- Hangs a robot arm from its vertical shoulder drive and turns with it, ±150°.
- Datum: the drive's output face, z up, x fore and aft.
- Drive: flange 78 mm in diameter, eight M6 threads 12 mm deep on a 60 mm circle, and a 5 mm dowel 30 mm off axis that stands out 5 mm.
- The fixed beam's underside is at z = −11.5, with a 120 mm wide opening round the drive. Above z = −1.5 it narrows to an 88 mm hole.
- Below: a yoke with two posts, from x = ±40 to ±60 and open between them. They have flat tops at z = −25.5, M6 clearance holes at (±50, ±13) and 6 mm dowels at (±50, 0), standing 8 mm proud.
- The arm's plastic shell starts at z = −50. The gap between beam and shell should look closed.
- A 7.5 mm cable comes down the axis and swings out to 25 mm radius below.
- Load: 136 N·m of tilt and 280 N of weight.
- 200 a year.

Nearly every feature is round about the drive's axis, so the mount is turned from 6061, from both sides.

An 84 mm boss passes up through the beam's opening, and turns 2 mm clear of the 88 mm hole. A recess 0.8 mm deep in its top centres on the 78 mm flange, with 3 mm of rim left around it. Eight M6 screws from below hold it; the hardest-loaded one sees 4 × 136 / (8 × 0.06) = 1.1 kN from the tilt.

The plate under the boss is 12 mm thick and turns 2 mm clear of the beam. It is tapped for the yoke's four screws, and two reamed holes take the yoke's dowels. The screws sit just outside the boss, so the load crosses very little unsupported plate.

A 3 mm skirt, 204 mm across, drops to within 0.5 mm of the arm's shell and closes the gap from the side. The 42 mm bore gives the cable room to swing outward. Paint finishes it, with the seats masked.

CAD program (build123d, mm):

```python
"""Arm mount."""

import math
from types import SimpleNamespace as Sizes
from build123d import *

BEAM_Z = 1337  # underside of the shoulder beam
FRAME_Z, FRAME_T = 1347, 12  # floor of the beam frame
PITCH = {1.6: 0.35, 2: 0.4, 2.5: 0.45, 3: 0.5, 4: 0.7, 5: 0.8, 6: 1, 8: 1.25}
CORE = {1.6: 1.25, 2: 1.6, 2.5: 2.05, 3: 2.5, 4: 3.3, 5: 4.2, 6: 5, 8: 6.8}
CLEAR = {1.6: 1.8, 2: 2.4, 2.5: 2.9, 3: 3.4, 4: 4.5, 5: 5.5, 6: 6.6, 8: 9}
COUNTERBORE = {1.6: 3.5, 2: 4.4, 2.5: 5.1, 3: 6.5, 4: 7.8, 5: 9.5, 6: 11, 8: 14.5}
PILOT_PLAY = 0.03
SLIP = 0.02
CUT = Mode.SUBTRACT
XY = Plane.XY
XZ = Plane.XZ


def loop(corners):
    """A closed wire through corners (x, y) or (x, y, radius)."""
    points, runs = [Vector(c[0], c[1]) for c in corners], []
    for k, (p, corner) in enumerate(zip(points, corners)):
        radius = corner[2] if len(corner) > 2 else 0
        if not radius:
            runs.append((p,))
            continue
        a, b = (points[k - 1] - p).normalized(), (points[(k + 1) % len(points)] - p).normalized()
        half = math.acos(a.dot(b)) / 2
        reach = radius / math.tan(half)
        runs.append((p + a * reach, p + (a + b).normalized() * (radius / math.sin(half) - radius), p + b * reach))
    edges = []
    for run, following in zip(runs, runs[1:] + runs[:1]):
        if len(run) == 3:
            edges.append(Edge.make_three_point_arc(*run))
        if (following[0] - run[-1]).length > 1e-6:
            edges.append(Edge.make_line(run[-1], following[0]))
    return Wire(edges)


def outline(corners):
    return Face(loop(corners))


def oblong(x0, x1, y0, y1, radius=0):
    return [(x0, y0, radius), (x1, y0, radius), (x1, y1, radius), (x0, y1, radius)]


def polar(radius, angle, at=(0, 0)):
    return at[0] + radius * math.cos(math.radians(angle)), at[1] + radius * math.sin(math.radians(angle))


def bolt_circle(pcd, count, start=None, at=(0, 0)):
    start = 180 / count if start is None else start
    return [polar(pcd / 2, start + k * 360 / count, at) for k in range(count)]


def four(x, y, at=(0, 0)):
    return [(at[0] + sx * x, at[1] + sy * y) for sx in (-1, 1) for sy in (-1, 1)]


def spin(profile, plane=XY, mode=Mode.ADD):
    """Revolves corners (radius, height) about a plane's normal."""
    revolve(plane.location * (XZ * outline(profile)), Axis(plane.origin, plane.z_dir), mode=mode)


def ring(outer, inner, start, end, plane=XY, mode=Mode.ADD):
    spin(oblong(inner / 2, outer / 2, start, end), plane, mode)


def seats(plane, height, spots, side=1):
    """Places on a face at that height, with z out of the metal: along the plane's normal, or against it for side -1."""
    return [plane.location * Pos(x, y, height) * Rot(0 if side > 0 else 180, 0, 0) for x, y in spots]


def drilled(places, *steps):
    """Holes of steps (diameter, depth), or (diameter, depth, diameter at that depth) for a cone."""
    profile, top = [(0, 0)], 0
    for d, depth, *cone in steps:
        for point in ((d / 2, -top), ((cone[0] if cone else d) / 2, -depth)):
            if point != profile[-1]:
                profile.append(point)
        top = depth
    drill = Solid.revolve(XZ * outline(profile + [(0, -top)]), 360, Axis.Z)
    add([drill.moved(p) for p in places], mode=CUT)


def tapped(places, m, depth, through=False):
    drilled(places, (m, depth), *([] if through else [(CORE[m], depth + 2 * PITCH[m])]))


def reamed(places, d, depth):
    """Blind; the drill runs on past the reamer."""
    drilled(places, (d, depth), (round(d - 0.2, 1), depth + 1.5))


def cleared(places, m, depth, counterbore=0):
    drilled(places, *([(COUNTERBORE[m], counterbore)] if counterbore else []), (CLEAR[m], depth))


DOWEL_D = 6
SHIM_T, ROTOR_FLOAT = 0.5, 0.03  # each shim is picked from a set in steps of 0.02, to the measured stack


def ball_bearing(code, bore, od, width, grams):
    """Tight on the shaft (k5), and free to slide in its seat (H7)."""
    return Sizes(code=code, bore=bore, od=od, width=width, grams=grams, seat=od + 0.012, journal=bore + (0.01 if bore > 10 else 0.008))


B6805 = ball_bearing("6805", 25, 37, 7, 22)
REGISTER = 0.8  # depth to which a driven link sits over the output flange
SHOULDER = 1  # of the bulkhead, behind the rear bearing
CODE_T, CODE_GAP, HEAD_T = 1.6, 0.4, 1.6
HUB_CLEAR = 0.4  # between the bulkhead and the brake's hub
STAR_ROOM = HUB_CLEAR + 2
DISC_BRAKE_L = 14
SOLENOID_AT, LEADS_AT, SOCKET_AT = 210, 90, 330  # degrees round the axis, between the brake's screws


def screw_ring(pcd, m, count, start=None):
    return Sizes(pcd=pcd, m=m, spots=bolt_circle(pcd, count, start))


def drive_size(**sizes):
    d = Sizes(**sizes)
    d.motor0 = d.length + 0.5
    d.motor1 = d.motor0 + d.stack
    d.wall0 = d.motor1 + 0.5
    d.tail0 = d.wall0 + d.bearing.width
    d.wall1 = d.tail0 + SHOULDER
    d.code0 = d.wall1 + (STAR_ROOM if d.pin_brake else DISC_BRAKE_L) + CODE_GAP
    d.tail1 = d.code0 - 0.3
    d.head0 = d.code0 + CODE_T + CODE_GAP
    d.head1 = d.head0 + HEAD_T
    d.hub = d.bearing.bore + 2
    d.nose_floor = d.race - d.bearing.width - SHIM_T - ROTOR_FLOAT
    d.dowel_at = polar(d.out.pcd / 2, d.dowel_angle)
    d.fix_z = d.length if d.seat > d.fix.pcd else d.front
    d.lead_y = d.brake_disc / 2 + 1 + d.lead / 2 + d.lead_gap
    d.seal_z = d.face - d.nose_h
    d.sockets = list(zip(d.plugs, (LEADS_AT if d.pin_brake else SOLENOID_AT, SOCKET_AT)))
    return d


S32 = drive_size(name="32", gear="size 32, cased, 112 x 41", limits=(151, 233), od=112, seat=112, nose=88, nose_h=3, face=10.5, race=26, length=41,
                 flange=78, cup=81, wave=9, front=36, end=98, room=100,
                 out=screw_ring(60, 6, 8), out_depth=12, dowel=(5, 12), dowel_angle=90, fix=screw_ring(102, 5, 8), fix_depth=14, fix_seat=0, fix_length=0,
                 bearing=B6805, flats=24, tube=(20, 17), shaft_bore=21, stator=(92, 56), stack=20, lead=7, lead_gap=6, plugs=(),
                 pin_brake=True, brake=screw_ring(70, 4, 3, 30), brake_od=82, brake_disc=60, brake_screw=20, gear_grams=2200, motor_grams=620, brake_grams=(29, 12, 6),
                 ratio=100, watts=500, motor_nm=1.8, amps=(10, 17), brake_nm=3.2, rated=137, peak=233, speed=120)


def dowel_in(d):
    return round(0.6 * d.dowel[1] * 2) / 2


def register(d, through=0):
    """Cuts the pilot by which a driven link sits on an output flange, and the hole of the dowel that clocks it."""
    ring(d.flange + PILOT_PLAY, 0, 0, REGISTER, mode=CUT)
    if through:
        drilled(seats(XY, 0, [d.dowel_at]), (d.dowel[0] + SLIP, through))
    else:
        reamed(seats(XY, 0, [d.dowel_at]), d.dowel[0] + SLIP, d.dowel[1] - dowel_in(d) + 1)


MOUNT_D, MOUNT_TOP, MOUNT_T, MOUNT_SKIRT = 204, BEAM_Z - 2, 12, 36
MOUNT_BORE = 42  # lets the cable swing outward below
J1_Z = FRAME_Z + FRAME_T - S32.face
YOKE_HALF = 60
YOKE_LEG = 20
YOKE_POST = YOKE_HALF - YOKE_LEG / 2
YOKE_BOLTS, MOUNT_DOWELS = four(YOKE_POST, 13), [(-YOKE_POST, 0), (YOKE_POST, 0)]

top, r = MOUNT_TOP - J1_Z, MOUNT_D / 2
under, hem, boss = top - MOUNT_T, top - MOUNT_SKIRT, S32.flange / 2 + 3
with BuildPart() as mount:
    spin([(MOUNT_BORE / 2, under), (r - 3, under), (r - 3, hem), (r - 1, hem), (r, hem + 1), (r, top - 1), (r - 1, top), (boss, top), (boss, REGISTER), (MOUNT_BORE / 2, REGISTER)])
    register(S32)
    cleared(seats(XY, under, S32.out.spots, -1), 6, -under)
    drilled(seats(XY, top, MOUNT_DOWELS), (DOWEL_D + SLIP, MOUNT_T))
    tapped(seats(XY, under, YOKE_BOLTS, -1), 6, MOUNT_T, through=True)

result = mount.part
```
